Background: an operator lifts a round vial tray on and off a turning hub many times a day. This part is the seat on top of that hub. Heights in mm from the cabinet's top.

Requirements:
- Tray seat at height 60. The tray has an 8 mm pin in its centre and a 5 mm pin 19 mm away, which drives it. Load 1 kg, torque up to 1.2 N m.
- Below is a barrel, Ø49 outside, with a 27.98 bore and its rim at height 48. In the bore, a bearing's outer ring ends at height 40; this part rests on that ring.
- Two M3 set screws in the barrel press inward at height 44. A 3 mm dowel stands out of its rim to height 53, opposite the drive pin and 19 mm from the axis.
- The bearing's fixed post ends at height 45.5 inside the bore, with a circlip reaching 9.1 mm from the axis. Neither may be touched.
- A cover with a 52.5 mm opening is lowered over the finished hub.
- Spilled solvents; 600 a year.

Round, with a few holes: it is turned from aluminium 6061-T6 in two chuckings, and the off-centre holes are drilled in a jig. Aluminium stands up to solvents and to pins dropping in all day.

A spigot of Ø27.95 centres it in the barrel. It is hollow, 25 mm wide up to height 47, so it touches only the bearing's outer ring and clears post and circlip. The head starts at 48.3, which leaves 0.3 mm over the barrel's rim; the cap therefore sits on the bearing and not on both. The set screws bear on the spigot.

The head widens to Ø51 and still passes the cover's opening. Above the hollow, 13 mm of metal remains for an 8.1 mm hole 8 deep; outside it the head is 11.7 mm thick, for a 5.2 mm hole 6 deep. In holes exactly as wide as its pins, the tray would jam or not go on at all. The play of 0.1 and 0.2 mm also lets the spacing of holes and pins differ by 0.15 mm. At peak torque the drive pin pushes with 1.2 / 0.019 = 63 N, or 2 MPa on the hole's wall. The dowel has a sliding fit, so the cap lifts off once the set screws are loose.

The model, in CadQuery:

```python
"""Hub cap. The tray sits on this cap: a centre hole locates it and a second hole drives it."""

import cadquery as cq

DOWEL_FIT = 3.05
B6001 = (12, 28, 8, 17.1)
HUB_BEARINGS = (19, 32)
HUB_BARREL_TOP = 48
HUB_TOP = 60
HUB_D = 51
HUB_DRIVE_R = 19


def turned(profile):
    """Revolves the corners (diameter, z) about z."""
    return cq.Workplane("XZ").polyline([(d / 2, z) for d, z in profile]).close().revolve(360, (0, 0), (0, 1))


HUB_DOWEL = (-HUB_DRIVE_R, 0)

low, neck = HUB_BEARINGS[1] + B6001[2], HUB_BARREL_TOP + 0.3
d = B6001[1] - 0.05
cap = turned([(25, low), (d - 0.8, low), (d, low + 0.4), (d, neck), (HUB_D - 3, neck), (HUB_D, HUB_TOP - 3), (HUB_D, HUB_TOP - 1), (HUB_D - 2, HUB_TOP), (0, HUB_TOP), (0, low + 7), (25, low + 7)])
cap = (
    cap.faces(">Z").workplane(origin=(0, 0, HUB_TOP))
    .hole(8.1, 8)  # both with play for the tray's pins, 8 and 5 mm
    .moveTo(HUB_DRIVE_R, 0).hole(5.2, 6)
)
dowel_hole = cq.Workplane("XY", origin=(0, 0, neck)).moveTo(*HUB_DOWEL).circle((DOWEL_FIT + 0.05) / 2).extrude(6)

result = cap.cut(dowel_hole)
```
